This is the middle of a charging inlet's weather cover: the piece that the driver grips and that locks. A PC-ABS rim goes round it for good, and a seal is caught between the two.

Datum is the rim's outer face, which should end flush with yours. The rim's bore is 71.0 mm for the first 0.9 mm, then 72.2, opening out to its floor at 3 mm. The seal lies on that floor: 73 bore, 2.5 thick, with a 0.7 rib at its inner edge to be pinched.

When shut, the inlet's ring begins 6.2 mm behind the datum. It has lips 2.4 thick with 75.8 bore, two opposite notches 40.8 wide, and behind the lips a space of 84.2 bore, 3.2 deep. The cap turns 60° clockwise to stops. Two ridges behind the lips, 0.5 high with 0.6 crests and 20° flanks, lie 81° clockwise from the notches' middle. Gloved hands; up to 5 N m.

Gloved fingers need a bar to turn, so two wells, 8.5 mm deep, leave a waisted grip about 15.5 mm wide between them. It is hollow from inside, with 2.5 mm walls and three ribs across, so that it moulds without sinks.

The piece is PC-ABS V0, like the rim, so that the two can be welded. With the rim separate, the lugs stand free at the edge and a two-plate injection mould does.

The lugs lie on an 83 mm circle, 40 wide and 2.4 thick. They pass the notches with 0.4 mm a side and hold 3.6 mm behind the lips. Notches 0.6 deep drop over the ridges. At 5 N m each lug presses its stop with 72 N.

A 72.8 mm neck is 0.3 mm tight per side in the rim's 72.2 bore and melts there as it sinks 1 mm. The 75 mm disc above it pinches the seal's rib.

CAD program (build123d, mm):

```python
"""Cap."""

from math import radians, tan
from build123d import *

DRAFT = 1
WALL = 2.5
ROOT_R = 0.6
WELD_TRAVEL = 1
WELD_LEAD = 0.5
RING_BORE = 84.2
CAP_D = 95
CAP_H = 11
CAP_FLOOR = 3
CAP_EDGE = 1
DISC_D = 75
LUG_D, LUG_W, LUG_T, GRIP_WAIST, GRIP_R, CAP_RIB = 83, 40, 2.4, 10.5, 75, (1.5, 2)
CAP_RIB_PITCH = 17
CAP_NECK = 72.8
CAP_STEP = 1
CAP_WELD_Z = CAP_FLOOR - WELD_LEAD - WELD_TRAVEL
SEAL_T = 2.5
SEAL_TOP = CAP_FLOOR + SEAL_T
DETENT_ANGLE, DETENT_H, DETENT_CREST, DETENT_FLANK = 21, 0.5, 0.6, 20  # the angle is ahead of the lug's middle


def level(z):
    return Plane.XY.offset(z)


def detent(z, angle, play=0):
    """A ridge across both lips; with play, the notch in both lugs that drops over it."""
    height = DETENT_H + play
    with BuildPart() as ridge:
        with BuildSketch(Plane.YZ.rotated((0, 0, angle))), Locations((0, z)):
            Trapezoid(DETENT_CREST + 2 * height / tan(radians(DETENT_FLANK)), height, DETENT_FLANK, align=(Align.CENTER, Align.MIN))
        extrude(amount=RING_BORE / 2 + 1, both=True)
    return ridge.part


neck, inside = CAP_NECK / 2, DISC_D / 2 - WALL - 0.3
with BuildPart() as cap:
    with BuildSketch(level(CAP_H)):  # bayonet lugs
        Circle(LUG_D / 2)
        Rectangle(CAP_D, LUG_W, mode=Mode.INTERSECT)
    extrude(amount=-LUG_T)
    add(detent(CAP_H - LUG_T, DETENT_ANGLE, 0.1), mode=Mode.SUBTRACT)
    with BuildSketch(Plane.XZ):  # disc, with a neck for the seal and a step that shears into the rim
        Polygon((0, 0), (neck - CAP_STEP, 0), (neck - CAP_STEP, CAP_WELD_Z), (neck, CAP_WELD_Z), (neck + 0.05, SEAL_TOP),
                (DISC_D / 2 - 0.1, SEAL_TOP), (DISC_D / 2, CAP_H), (0, CAP_H), align=None)
    revolve()
    with BuildSketch(level(CAP_H)):  # hollow of the waisted grip
        Circle(inside)
        with GridLocations(0, GRIP_WAIST + 2 * GRIP_R, 1, 2):
            Circle(GRIP_R, mode=Mode.SUBTRACT)
    extrude(amount=WALL - CAP_H, taper=DRAFT, mode=Mode.SUBTRACT)
    ends = cap.edges(Select.LAST).group_by(Axis.Z)[-1].sort_by(Axis.X)
    fillet([edge for edge in ends if abs(edge.center().X) > inside - WALL], CAP_EDGE)
    with BuildSketch(level(WALL)), GridLocations(CAP_RIB_PITCH, 0, 3, 1):  # ribs across it
        Rectangle(CAP_RIB[0], 2 * GRIP_WAIST)
    extrude(amount=CAP_RIB[1])
    with BuildSketch():  # finger wells beside the grip
        with GridLocations(0, GRIP_WAIST + 2 * GRIP_R, 1, 2):
            Circle(GRIP_R - WALL)
        Circle(inside - 0.5, mode=Mode.INTERSECT)
        fillet(vertices(), 3)
    extrude(amount=CAP_H - WALL, taper=DRAFT, mode=Mode.SUBTRACT)
    fillet(cap.edges(Select.LAST).group_by(Axis.Z)[-1], 2 * ROOT_R)

result = cap.part
```
